Four of these hold a 550 g quadcopter off the grass, one under each arm. Buyers fit and remove them by hand, without tools or loose hardware.

Datum: middle of the arm's underside, y up.

- The arm is 3.2 ±0.13 mm thick. Each edge has a notch 1.7 mm wide, open above and below; the notch floors are 13 mm apart. The part sits in both notches and must not rattle or drop off.
- Bolt ends on the craft hang down to y = -7.2 and need 15 mm of free height over the ground.
- Loads at the ground: 50 N upward on landing; 15 N along or across the arm in a skid.
- The maker is a circuit-board shop with no moulds; its finest cutter is 1 mm.
- Quantity: 20,000 a year.

With no tools and no hardware allowed, the leg has to be its own spring. It is a flat V routed from 1.6 mm FR4, which fits the 1.7 mm notches, with a window open at the top so that the two ears can spread.

The jaws are 12.5 mm apart, so each ear presses 0.25 mm into its notch floor. They are 3.4 mm high and accept the thickest arm, 3.33 mm. Square lips reach 0.5 mm over the arm to hold the leg on; seats reach 1.2 mm under it for the landing load. Ramps at 25° from the upright open the ears during a straight push. The push force is still to be tried by hand.

The foot is at y = -25, which leaves 17.8 mm under the bolt ends. In a skid along the arm, the two flanks bend the thin way: 15 × 20 / (9 × 1.6²/6) = 78 MPa near the top of the V. The warp runs from foot to ears. The 1 mm cutter relieves the jaws' corners.

CAD program (build123d, mm):

```python
"""Leg. A spring clip: a V that is open at the top. Its ears ride up the arm's notches, and their square lips snap over its top face."""

import math
from build123d import *

PLATE_T, ARM_T = 1.6, 3.2
RELIEF_R = 0.5  # the smallest cutter, run into corners that take a square edge
NOTCH_SPAN = 13
LEG_DROP, LEG_W, LEG_KNEE_R, FOOT_R = 25, 27, 5, 3
LEG_ANGLE = 25  # of each flank from the upright
EAR_H, EAR_R, EAR_TIP_R = 3.5, 4, 1
LEG_WINDOW_W, LEG_WINDOW_DEPTH, LEG_WINDOW_R = 13.4, 16, 2.5
LEG_HOLE_D, LEG_HOLE_Y = 2, -19.5
LEG_SQUEEZE = 0.25  # each ear is drawn unsprung, so far into its notch's floor: 13 N and 70 MPa, set by routed sizes and not by a sheet's thickness
JAW_W, JAW_H = NOTCH_SPAN - 2 * LEG_SQUEEZE, ARM_T + 0.2  # a square jaw, which takes the arm at its thickest
LIP, SEAT, JAW_LAND = 0.5, 1.2, 0.6  # reach over and under the arm, and the flat at the tip of each
LEAD_IN = 25  # of the ramp on each ear, from the upright: a push of 55 N snaps the leg on, at 175 MPa


def symmetric(half, about=Axis.Y):
    """A face from the corners of one half, mirrored about that axis, each corner rounded."""
    other = [(-x, y, r) if about == Axis.Y else (x, -y, r) for x, y, r in reversed(half)]
    corners = half + [corner for corner in other if corner not in half]
    with BuildSketch(mode=Mode.PRIVATE) as sketch:
        with BuildLine():
            Polyline([(x, y) for x, y, _ in corners], close=True)
        make_face()
        for x, y, r in corners:
            if r:
                fillet(sketch.vertices().sort_by_distance((x, y, 0))[0], r)
    face = sketch.face()
    return face if face.normal_at().Z > 0 else -face


top, back, window = ARM_T + EAR_H, JAW_W / 2, LEG_WINDOW_W / 2
lip, seat = back - LIP, back - SEAT
mouth = lip + (top - JAW_H - JAW_LAND) * math.tan(math.radians(LEAD_IN))
sine, slope = math.sin(math.radians(LEG_ANGLE)), math.tan(math.radians(LEG_ANGLE))
foot = FOOT_R - LEG_DROP - FOOT_R / sine
crotch = LEG_WINDOW_R - LEG_WINDOW_DEPTH - LEG_WINDOW_R / sine
outline = symmetric([(0, foot, FOOT_R), (LEG_W / 2, foot + LEG_W / 2 / slope, LEG_KNEE_R), (LEG_W / 2, top, EAR_R),
                     (mouth, top, EAR_TIP_R), (lip, JAW_H + JAW_LAND, EAR_TIP_R), (lip, JAW_H, 0), (back, JAW_H, 0), (back, 0, 0),
                     (seat, 0, 0), (seat, -JAW_LAND, 0), (window, seat - window - JAW_LAND, LEG_WINDOW_R),
                     (window, crotch + window / slope, LEG_KNEE_R), (0, crotch, LEG_WINDOW_R)])
with BuildPart() as leg:
    extrude(outline, PLATE_T)
    with BuildSketch():  # reliefs in the jaws' corners
        with Locations((0, RELIEF_R), (0, JAW_H - RELIEF_R)):
            SlotCenterToCenter(JAW_W, 2 * RELIEF_R)
    extrude(amount=PLATE_T, mode=Mode.SUBTRACT)
    with Locations((0, LEG_HOLE_Y)):
        Hole(LEG_HOLE_D / 2)

result = leg.part
```
